Design the handle that switches one pole of a circuit breaker. Sizes are from its axle when ON; z is from the pole's middle.

- Bearings: 5.3 mm bores in the side walls, z 11.2 to 13.05 on both sides.
- The lever points 45° up at ON, and swings down 74° to OFF and up to 8° more.
- It comes out through an opening in the case, z −6.95 to 6.95.
- A 1.5 mm wire link pushes with 16 N at radius 5.7, 5° behind straight down. Its leg enters from +z and ends at z −1.9.
- A bar snaps over the lever: channel 4.7 wide, starting 9.2 out, with a catch window in its upper wall from 10.4 to 12.2. Its roof slopes from 10.8 out at the lower wall to 15.5 at the upper.
- A lock plate, 2 thick, slides in the lever from 4.3 out. Its 0.85 mm tooth, on the lower face at z 3.8 to 5, clicks in at 8.15, and at 11.05 once the plate is pulled out by 2.9.
- A return spring, 6 mm inside, lies at z 7.9 to 10.3 and pulls 5.3 in front of the axle.
- Side modules must pick up the rotation.
- Fingers touch it; live parts lie behind.
- 400,000 a year.

One piece joins lever, crank and axle. PA6 V0 insulates the finger from the live parts and bends enough for a snap. It is moulded with the pull along the axle, so journals, sockets and link hole need no slides.

The lever is split into two prongs with a 2.3 mm slot for the lock plate. The lower prong, 1.2 thick, carries the bar and has the notch for the plate's tooth. The upper one, 1.1 thick, ends in a 0.45 mm barb. It bends 0.4 mm over about 5.1 as the bar goes on, which is 2.5% strain (1.5 × 1.1 × 0.4 / 5.1²).

The link's hole is 1.7 mm wide and closed at the bottom. A peg beside the drum takes the spring's leg.

The journals are hollow: a 3.6 mm socket with a key lets a module turn with the handle. A 1.6 mm web between the two sockets keeps the way through closed. The 12.4 mm drum is cored out to a 1.2 mm rim, since a solid one would sink.

CAD program (FreeCAD, mm):

```python
"""Handle. About the axle. One prong carries the bar and the other springs into it."""

import FreeCAD as App
import Part
from FreeCAD import Vector
from math import atan2, cos, degrees, dist, hypot, radians, sin, sqrt, tan


def polar(r, angle, centre=(0, 0)):
    return centre[0] + r * cos(radians(angle)), centre[1] + r * sin(radians(angle))


def heading(a, b):
    return degrees(atan2(b[1] - a[1], b[0] - a[0]))


def less(a, b):
    return a[0] - b[0], a[1] - b[1]


PITCH = 27
DRAFT = 0.6
PLAY = 0.1
RUN = 0.1
HALF = PITCH / 2
RIB = 1.2
ROOM = HALF - 2.3  # inside of the side walls
MID = 46.5  # height of the axle in the pole
AXLE = (56, MID)
LEVER = 45
DRUM_R = 6.2
DRUM_HALF = 7.6
LEVER_HALF = 6.75
JOURNAL_R = 2.65
LEVER_B = 2.3
PRONG = 1.1
PRONG_A = 11.75
BARB = 0.45
BAR_A = 9.2
BAR_FACE = 10.6
BAR_WALL = 1.3
LOCK_B = 1.0
LOCK_A = 4.3
WING_A = 6.3
LEAF_TIP = 5
CLICK_A, CLICK, CLICK_W = 8.15, 0.85, 1.2  # the lock plate's tooth rests in a notch of the lower prong or, pulled out, on the prong's end
LOCK_TRAVEL = BAR_A - WING_A
ROOF = (BAR_FACE - BAR_WALL) * sqrt(2)  # the bar's roof is the line a = b + ROOF; a runs out along the lever, b upward across it
LINK_END = (51.6, 32.2)
CRANK_R = 5.7
CRANK_LUG = 1.9
OVER_CENTRE = 12
LINK_D = 1.5
LINK_Z = 3
LINK_LEG = 4.9
CRANK_ON = heading(AXLE, LINK_END) + OVER_CENTRE
CRANK = polar(CRANK_R, CRANK_ON, AXLE)
PEG_R = 0.8
HANDLE_PEG = (5.3, 0)


def turn_at(a, b, c):
    return (heading(b, c) - heading(a, b) + 180) % 360 - 180


def corners_of(corners):
    """Each corner between its neighbours."""
    return zip(corners[-1:] + corners[:-1], corners, corners[1:] + corners[:1])


def outline(corners, z=0):
    """A wire at height z through corners (x, y) or (x, y, radius)."""
    marks = []
    for a, b, c in corners_of(corners):
        r, turn = b[2] if len(b) > 2 else 0, turn_at(a, b, c)
        back, inward = r * tan(radians(abs(turn) / 2)), heading(a, b) + turn / 2 + (90 if turn > 0 else -90)
        marks.append([polar(back, heading(b, a), b), polar(hypot(r, back) - r, inward, b), polar(back, heading(b, c), b)])
    edges = []
    for m, n in zip(marks, marks[1:] + marks[:1]):
        if dist(m[0], m[2]) > 1e-6:
            edges.append(Part.Arc(*[Vector(*p, z) for p in m]).toShape())
        edges.append(Part.LineSegment(Vector(*m[2], z), Vector(*n[0], z)).toShape())
    return Part.Wire(edges)


def inset(corners, by):
    """The counterclockwise corners with every side moved inward."""
    moved = []
    for a, b, c in corners_of(corners):
        r, turn = b[2] if len(b) > 2 else 0, turn_at(a, b, c)
        x, y = polar(by / cos(radians(turn / 2)), heading(a, b) + turn / 2 + 90, b)
        if r:
            r += -by if turn > 0 else by
        moved.append((x, y, r))
    return moved


def rect(x0, y0, x1, y1):
    return [(x0, y0), (x1, y0), (x1, y1), (x0, y1)]


def turned(shape, angle):
    return shape.rotated(Vector(0, 0, 0), Vector(0, 0, 1), angle)


def prism(corners, z0, z1, lean=DRAFT):
    """The outline extruded from z0 to z1, narrowing toward z1 by the draft."""
    tip = inset(corners, abs(z1 - z0) * tan(radians(lean)))
    return Part.makeLoft([outline(corners, z0), outline(tip, z1)], True, True)


def cone(centre, r, z0, z1, lean=DRAFT):
    """A disc extruded from z0 to z1, narrowing toward z1 by the draft."""
    height = abs(z1 - z0)
    tip = r - height * tan(radians(lean))
    r0, r1 = (r, tip) if z1 > z0 else (tip, r)
    return Part.makeCone(r0, r1, height, Vector(*centre, min(z0, z1)))


def sector(r0, r1, start, end, z0, z1):
    """Part of a ring, narrowing toward z1 by the draft on all sides."""
    half = (end - start) / 2
    ring = cone((0, 0), r1, z0, z1).cut(cone((0, 0), r0, z0, z1, -DRAFT))
    # the wedge opens toward -x, which keeps the seams of the cones out of it
    rim = [Vector(*polar(3 * r1, 180 - half + half * k / 2), z0) for k in range(5)]
    apex = Vector(0, 0, z0)
    wedge = Part.Face(Part.makePolygon([apex] + rim + [apex]))
    shift = abs(z1 - z0) * tan(radians(DRAFT)) / sin(radians(half))
    return turned(ring.common(wedge.extrude(Vector(-shift, 0, z1 - z0))), (start + end) / 2 - 180)


def click():
    """The tooth of the lock plate, with flanks of 60 degrees."""
    crest, foot = 0.1, 0.1 + CLICK / tan(radians(60))
    return [(CLICK_A - foot, -LOCK_B), (CLICK_A - crest, -LOCK_B - CLICK), (CLICK_A + crest, -LOCK_B - CLICK), (CLICK_A + foot, -LOCK_B)]


low, top, floor, reach = -LOCK_B - PLAY, LEVER_B - PRONG, LOCK_A - 0.03, ROOF - LEVER_B
stout = [(6.3, -LEVER_B, 1), (reach, -LEVER_B), (reach + 0.2, 0.2 - LEVER_B), (CLICK_A + LOCK_TRAVEL - 0.6, low)]
thin = [(PRONG_A, top), (PRONG_A, LEVER_B - 0.1), (10.9, LEVER_B + BARB), (10.5, LEVER_B + BARB), (10.5, LEVER_B)]
lever = [(3.5, -LEVER_B - 1.6), (4.4, -LEVER_B - 1.6), *stout, (floor, low), (floor, top), *thin, (3.5, LEVER_B)]

# drum and lever, drafted to both sides of a parting at z = 0
halves = []
for side in (1, -1):
    notch = prism(rect(floor, low, 9, top), 0, side * DRUM_HALF, -DRAFT)
    halves.append(cone((0, 0), DRUM_R, 0, side * DRUM_HALF).cut(notch))
    halves.append(prism(lever, 0, side * LEVER_HALF))
handle = turned(halves[0].multiFuse(halves[1:]).removeSplitter(), LEVER)

z = LEAF_TIP - CLICK_W - 0.4
tooth = Part.Face(outline(click(), z)).extrude(Vector(0, 0, DRUM_HALF - z))
handle = handle.cut(turned(tooth.translated(Vector(0, -0.05, 0)), LEVER))

for span in ((-70, 15), (78, 245)):
    handle = handle.cut(sector(JOURNAL_R + 0.1, DRUM_R - RIB, *span, -DRUM_HALF, -0.9))
handle = handle.cut(sector(3.6, DRUM_R - RIB, 78, 345, DRUM_HALF, 0.9))
handle = handle.cut(sector(4, DRUM_R + 0.5, 248, 305, DRUM_HALF, 0.9))  # room for the link

journal = [cone((0, 0), JOURNAL_R + 0.02, 0, side * (HALF - 0.45)) for side in (1, -1)]
peg = cone(HANDLE_PEG, PEG_R, DRUM_HALF, ROOM - 0.3)
collar = Part.makeCylinder(3.5, 0.25, Vector(0, 0, DRUM_HALF))  # peg and collar of the spring
handle = handle.multiFuse(journal + [peg, collar]).removeSplitter()

for side in (1, -1):
    key = prism(rect(1.1, -0.4, 2, 0.4), side * HALF, side * 0.8, -DRAFT)
    socket = cone((0, 0), 1.8, side * HALF, side * 0.8).cut(key)  # keyed, for accessories
    handle = handle.cut(turned(socket, LEVER - 90))

crank = less(CRANK, AXLE)
handle = handle.fuse(Part.makeCylinder(CRANK_LUG, 3.8, Vector(*crank, -2.9))).removeSplitter()
z = LINK_Z - LINK_LEG - 0.2
handle = handle.cut(Part.makeCylinder(LINK_D / 2 + RUN, 1 - z, Vector(*crank, z)))

result = handle.removeSplitter()
Part.show(result)
```
